This part holds the fixed handlebar of a cross trainer. The bar is a steel tube, 25 mm in diameter, lying crosswise just in front of the mast. The datum is the middle of its axis.

Two steel sleeves with M8 threads stand out from the mast, 22 mm above and below the datum. Their end faces, 14 mm across, are flush with the front of the bar. The part is permanently fixed to the bar and is screwed against these faces, with cap screws on 14.8 mm lock washers.

A plastic cover goes over everything. At this spot it is about 52 mm wide and 67 mm high inside, and one M4 screw at the middle of the part must hold it.

A user may pull with 300 N at the end of a grip, 268 mm above the datum, forward or back. Sweat can reach the joint. Yearly quantity: 20,000.

A pull on the grip tries to roll the bar: 300 N x 268 mm = 80 N·m. The two screws are 44 mm apart and hold it with 1.8 kN each, so the plate bends across its middle with 1.8 kN x 22 mm = 40 N·m.

This sets the thickness. At 48 mm wide and 6 mm thick, less the middle hole, the stress is about 150 MPa. A 3 mm plate would reach about 600 MPa and yield. S355 leaves a margin and can be welded to the bar.

The plate is 48 x 65 mm with 12 mm corner radii, and fits inside the cover. It has 8.5 mm holes for the screws, with 10.5 mm from their centres to the ends. An M4 thread in the middle takes the cover's screw; 6 mm of steel is enough for it without a nut.

It is blanked from strip, then drilled and tapped. Bare S355 rusts in sweat, so the plate is painted together with the bar after welding, with the M4 thread plugged.

CAD program (OpenSCAD, mm):

```openscad
// Clamp plate. The origin is the middle of the face that lies on the bar, 12.5 mm in front of the bar's axis; y points up and z forward, away from the mast.

$fn = 96;

HANDLEBAR_SCREWS = 22;
CLAMP_T = 6;

linear_extrude(CLAMP_T)
    difference() {
        offset(r = 12)
            square([48 - 2 * 12, 65 - 2 * 12], center = true);
        circle(d = 4);
        for (y = [-HANDLEBAR_SCREWS, HANDLEBAR_SCREWS])
            translate([0, y])
                circle(d = 8.5);
    }
```
